For a bellboy-shaped robot: the neck ring between skirt and head. 1,500 a year.
- Datum: the skirt's flat top, on the robot's vertical axis.
- Skirt: outside radius 171.5 at the datum. Screws pass through it into M4 nuts below, on a 151 radius at 45° to the front and every 90° from there.
- Head: its lower edge is bevelled, 56.0 up at its inside radius of 164 and 56.4 up at its outside radius of 167. It carries itself, and is fitted later.
- Columns and cables inside need a clear radius of 135.
- A depth camera is already in place when the ring is lowered over it: 120 wide, its front 148 ahead of the axis, centred 27.5 up.
- The camera looks out through a bow-tie window, 140 wide and about 30 high, that is bonded in from inside.
- Painted look to match the skirt. No load but its own weight.

The ring hides a joint and must clear a camera on its way down. I mould it in ABS with a 3 mm wall and paint it. The outside runs from 171.5 mm radius at the skirt to 167 at the top, 55.5 mm up, which leaves 0.5 mm under the inside of the head's bevelled edge and 0.9 mm under its outside.

An inward flange stiffens the top and leaves a clear radius of 140 mm. The camera's front corners reach √(148² + 60²) = 160 mm, so at the front the flange is cut back to 163 over a width of 140.

Four screw wells run the full height and open through the flange. The screws go in from above before the head is fitted, and the head then covers them. Each well has a 2.4 mm floor on the skirt.

The bow-tie opening faces sideways to the upright draw, so it needs one slide. Its edges taper open toward the outside.

The model, in build123d:

```python
"""Collar. Heights are above the floor: the skirt's flat top, the brief's datum, lies at z = 438.5. The front looks along -y."""

from functools import cache
from math import cos, degrees, radians, sin, tan
from build123d import *

WALL = 3
DRAFT = 1
FINE_DRAFT = 0.6  # on the bow-tie window
SLAB = 7.94
PLATE = 4.76
DECK = 3.04
CLEAR = {3: 3.4, 4: 4.5, 5: 5.5, 6: 6.6, 8: 9}  # clearance holes, ISO 273 medium
WELL_BORE, WELL_WALL, WELL_FLOOR = 9, 2, 2.4  # screw wells
CHASSIS_Z = 62
PILLAR_L, POST_L, COLUMN_L = 140, 48, 165
CHASSIS_TOP = CHASSIS_Z + SLAB
DECK_Z = CHASSIS_TOP + PILLAR_L
DECK_TOP = DECK_Z + PLATE
BODY_Z = DECK_TOP + POST_L
BODY_TOP = BODY_Z + PLATE
NECK_Z = BODY_TOP + COLUMN_L
NECK_TOP = NECK_Z + DECK
SKIRT_TOP, COLLAR_TOP = NECK_TOP + WALL, 494
SKIRT = [(171.5, SKIRT_TOP), (217.5, 342), (245, 252)]
COLLAR = [(167, COLLAR_TOP), (168.5, 466), SKIRT[0]]
SKIRT_MOUTH_R, COLLAR_SCREW_R = 140, 151
TIE_Y, TIE_Z, TIE_KNOT, TIE_WING_X, TIE_WING_H = -159, 466, (20, 22), (14, 70), 32
SIDES = (1, -1)


def polar(r, azimuth):
    return r * sin(radians(azimuth)), -r * cos(radians(azimuth))


def block(x, y, z):
    """A box between two values on each axis."""
    return Solid.make_box(max(x) - min(x), max(y) - min(y), max(z) - min(z), Plane((min(x), min(y), min(z))))


def peg(plane, d, length, start=0, draft=DRAFT):
    """A round that widens by its draft along the plane's z."""
    at = plane.offset(start)
    return Solid.make_cone(d / 2, d / 2 + length * tan(radians(draft)), length, at) if draft else Solid.make_cylinder(d / 2, length, at)


def tapered(outline, y, reach, grow=0, widens=1):
    """Prisms along y through a window's outline, which has its size at y. They widen toward the body's axis, or away from it if widens is -1."""
    way = widens * (1 if y > 0 else -1)
    faces = (Pos(0, y - way * reach) * outline(grow + reach * tan(radians(FINE_DRAFT)))).faces()
    return [Solid.extrude_taper(face if face.normal_at().Y * way > 0 else -face, (0, 2 * way * reach, 0), FINE_DRAFT) for face in faces]


def well_posts(seats, inside, bore=WELL_BORE):
    """The outsides of screw wells, from their seats to the wall."""
    return [peg(seat, bore + 2 * WELL_WALL, 90) & inside for seat in seats]


def well_pockets(seats, bore=WELL_BORE, hole=CLEAR[4]):
    return [peg(seat, bore, 90, WELL_FLOOR) + peg(seat, hole, 2 * WELL_FLOOR, -1, 0) for seat in seats]


def skin(outline, inset=0, past=0):
    """A smooth solid about z inside an outline of (radius, z) points, from the top down: one arc through the first three, then tangent arcs. It runs on by past at both ends."""
    arcs = [Edge.make_three_point_arc(*outline[:3])]
    for point in outline[3:]:
        arcs.append(Edge.make_tangent_arc(arcs[-1] @ 1, arcs[-1] % 1, point))

    def spot(arc, u, more=0):
        point = arc @ u + (arc % u).cross(Vector(0, 0, 1)) * inset
        return arc.arc_center + (point - arc.arc_center).rotate(Axis.Z, degrees(more / arc.radius) * (1 if (arc @ u - arc.arc_center).cross(arc % u).Z > 0 else -1))

    ends = [spot(arcs[0], 0, -15), *[spot(arc, 1) for arc in arcs[:-1]], spot(arcs[-1], 1, 15)]
    with BuildPart() as solid:
        with BuildSketch(Plane.YZ):
            with BuildLine():
                for arc, start, end in zip(arcs, ends, ends[1:]):
                    ThreePointArc(start, spot(arc, 0.5), end)
                Polyline(ends[-1], (0, ends[-1].Y), (0, ends[0].Y), ends[0])
            make_face()
            with Locations((0, outline[-1][1] - past)):
                Rectangle(1000, outline[0][1] - outline[-1][1] + 2 * past, align=(Align.CENTER, Align.MIN), mode=Mode.INTERSECT)
        revolve(axis=Axis.Z)
    return solid.part


COLLAR_SCREWS = [polar(COLLAR_SCREW_R, a) for a in (45, 135, 225, 315)]
COLLAR_SEATS = [Plane((x, y, SKIRT_TOP)) for x, y in COLLAR_SCREWS]


@cache
def collar_body(inset=0, past=0):
    return skin(COLLAR, inset, past)


def collar_room(inset=WALL):
    return collar_body(inset, 1) & block((-300, 300), (-300, 300), (0, COLLAR_TOP - inset))


def tie_outline(grow=0):
    """The bow tie: a knot between two wings that swell outward."""
    x0, x1, h, nose = TIE_WING_X[0] - grow, TIE_WING_X[1] + grow, TIE_WING_H / 2 + grow, 4.5 + grow
    with BuildSketch(Plane.XZ.shift_origin((0, 0, TIE_Z))) as tie:
        with BuildLine():
            for s in SIDES:
                ThreePointArc((x0, s * nose), ((x0 + x1) / 2, s * (h - 2)), (x1, s * (h - 1)))
            Line((x0, nose), (x0, -nose))
            Line((x1, h - 1), (x1, 1 - h))
        make_face()
        fillet(tie.vertices().group_by(Axis.X)[-1], 6 + grow)
        fillet(tie.vertices().group_by(Axis.X)[0], 5 + grow)
        mirror(about=Plane.YZ)
        RectangleRounded(TIE_KNOT[0] + 2 * grow, TIE_KNOT[1] + 2 * grow, 5 + grow)
    return tie.sketch


def tie_prisms(grow=0, widens=1):
    return tapered(tie_outline, TIE_Y, 25, grow, widens)


@cache
def make_collar():
    with BuildPart() as collar:
        add(collar_body())
        add(collar_room(), mode=Mode.SUBTRACT)
        with BuildSketch(Plane.XY.offset(COLLAR_TOP)):
            Circle(SKIRT_MOUTH_R)
            with BuildSketch(mode=Mode.ADD):  # the flange is cut back to pass the depth camera
                Circle(COLLAR[0][0] - WALL - 1)
                Rectangle(2 * TIE_WING_X[1], 200, align=(Align.CENTER, Align.MAX), mode=Mode.INTERSECT)
        extrude(amount=WALL + 1, both=True, mode=Mode.SUBTRACT)
        add(well_posts(COLLAR_SEATS, collar_room(WALL / 2)))
        add(well_pockets(COLLAR_SEATS), mode=Mode.SUBTRACT)
        add(tie_prisms(0, -1), mode=Mode.SUBTRACT)
    return collar.part


result = make_collar()
```
